Two of these runners, one on each side, carry a 24.5 kg spraying drone on stones and stubble. From the runner's middle, the legs meet it 117 mm to the front and to the rear through split tees with an 18 mm bore, each of which has two 4 mm pegs that reach 1.5 mm into the runner from opposite sides, level or nearly so. A soft sleeve with a 17 mm bore is stretched over each end from 145 to 237 mm, and a plug closes the end. In a one-sided landing each leg passes 240 N into the runner, which may touch the ground at its two tips alone; the yearly need is 600.

The worst landing puts 240 N on each tip. The runner is 486 mm long, just enough to carry both sleeves, so each tip is 126 mm beyond its leg and the bending there is 240 × 0.126 = 30 N m.

The tees fix the outside at 18 mm. With a 2 mm wall the section modulus is 363 mm³ and the stress 83 MPa; a 1 mm wall would see 141 MPa. I take 2 mm, since this tube also meets the stones.

Stock 6061-T6 tube is sawn square and drilled, with no bends or welds. Two 4.3 mm cross holes, 126 mm from each end, take the tees' pegs, which place the legs and keep the runner from sliding or turning. They lie near the level plane, where upward bending hardly stresses the wall.

CAD program (OpenSCAD, mm):

```openscad
// Skid, the runner's tube. It runs along z from one end at z = 0, so its middle is at z = 243; the peg holes run along y.

$fn = 96;

LEG_X = 117;
GEAR_D = 18;
SKID_WALL = 2;
SKID_L = 486;
SKID_PEGS = [for (x = [-LEG_X, LEG_X]) SKID_L / 2 + x];
PEG_HOLE = 4.3;

eps = 0.01;

module tube(d, wall, length) {
    difference() {
        cylinder(d = d, h = length);
        translate([0, 0, -eps])
            cylinder(d = d - 2 * wall, h = length + 2 * eps);
    }
}

difference() {
    tube(GEAR_D, SKID_WALL, SKID_L);
    for (z = SKID_PEGS)
        translate([0, 0, z])
            rotate([90, 0, 0])
                cylinder(d = PEG_HOLE, h = 2 * GEAR_D, center = true);
}
```
